For setting up and for freeing a wafer, an operator must be able to turn the indexer of a transfer turret by hand, with the lift raised. The wheel for this sits on top of the cam column. Datum: the column's axis and the top face of its neck.

- Neck: 32.5 mm across, with four spanner flats 27 mm across, and four M4 threads on radius 10.3, 90° apart.
- Raised lift: a round housing comes within 31 mm of the axis and stands 3 mm higher than the neck's top.
- Motor: 33.5 mm from the axis on the other side, and taller than the wheel.
- A lead crosses about 15 mm above the neck, and comes no nearer to the axis than about 18 mm.
- The column's axis can be set 0.13 mm to either side.
- Torque: about 0.4 N m for the turret, an estimate to be tested, plus the gear motor's friction. The motor drives the column through its own 50:1 gearbox and a 2.6:1 gear pair, and its leads are shorted to stop it.
- The wheel turns with the column at 33 rpm in clean air, and must not rust or shed particles.
- 60 a year.

More radius makes turning easier, but the raised lift sets the limit at 31 mm. The wheel is 61 mm across, which leaves 0.5 mm, or 0.37 mm with the column set fully towards the lift. At that radius the turret needs 0.4 N m / 30.5 mm = 13 N at the rim, before the gear motor's friction. That friction may well be the larger share: the hand drives the motor backwards through 50 x 2.6 = 130:1, so each 0.01 N m at its armature adds 1.3 N m at the wheel, or 43 N at the rim. Whether fingers can turn the smooth rim is still to be tried on the assembled indexer. The motor's plug must be pulled first, so that the motor neither brakes the wheel nor starts with a hand on it.

The wheel is 10 mm thick. The lift's housing covers the lowest 3 mm of its rim, so 7 mm stay free for the fingers, and the lead above is not touched. The screws' heads, on their washers, reach 14.8 mm above the neck, but they end within 15 mm of the axis and so pass inside the lead.

It is a plain disc, turned from a sawn slice of C45. Nickel plating keeps the steel from rusting in the operator's hand and in the clean air. Both edges have 0.5 mm chamfers, so they are not sharp to hold.

Four 4.5 mm holes on radius 10.3 take the screws from above. The column's neck centres nothing here, and the holes' 0.25 mm of play must be shared out evenly when the wheel is fitted.

The model, in OpenSCAD:

```openscad
// Hand wheel. z = 0 lies 136.5 mm below the brief's datum, the top face of the neck.

$fn = 96;

CLEARANCE = 4.5;  // M4
COLUMN_HOLE_ANGLE = 260;
NECK_Z = [112, 136.5];
WHEEL_D = 61;
WHEEL_TOP = 146.5;
WHEEL_CHAMFER = 0.5;
WHEEL_SCREWS = 4;
WHEEL_SCREW_LENGTH = 16;
WHEEL_SCREW_RADIUS = 10.3;
eps = 0.01;

module circle_of(count, radius, first)
    for (k = [0 : count - 1])
        rotate([0, 0, first + 360 * k / count])
            translate([radius, 0, 0])
                children();

// Disc with both rims chamfered.
module disc(d, zs, c) {
    r = d / 2;
    rotate_extrude()
        polygon([
            [0, zs[0]],
            [r - c, zs[0]],
            [r, zs[0] + c],
            [r, zs[1] - c],
            [r - c, zs[1]],
            [0, zs[1]]
        ]);
}

difference() {
    disc(WHEEL_D, [NECK_Z[1], WHEEL_TOP], WHEEL_CHAMFER);

    // Clearance holes
    circle_of(WHEEL_SCREWS, WHEEL_SCREW_RADIUS, COLUMN_HOLE_ANGLE)
        translate([0, 0, WHEEL_TOP - WHEEL_SCREW_LENGTH])
            cylinder(d = CLEARANCE, h = WHEEL_SCREW_LENGTH + eps);
}
```
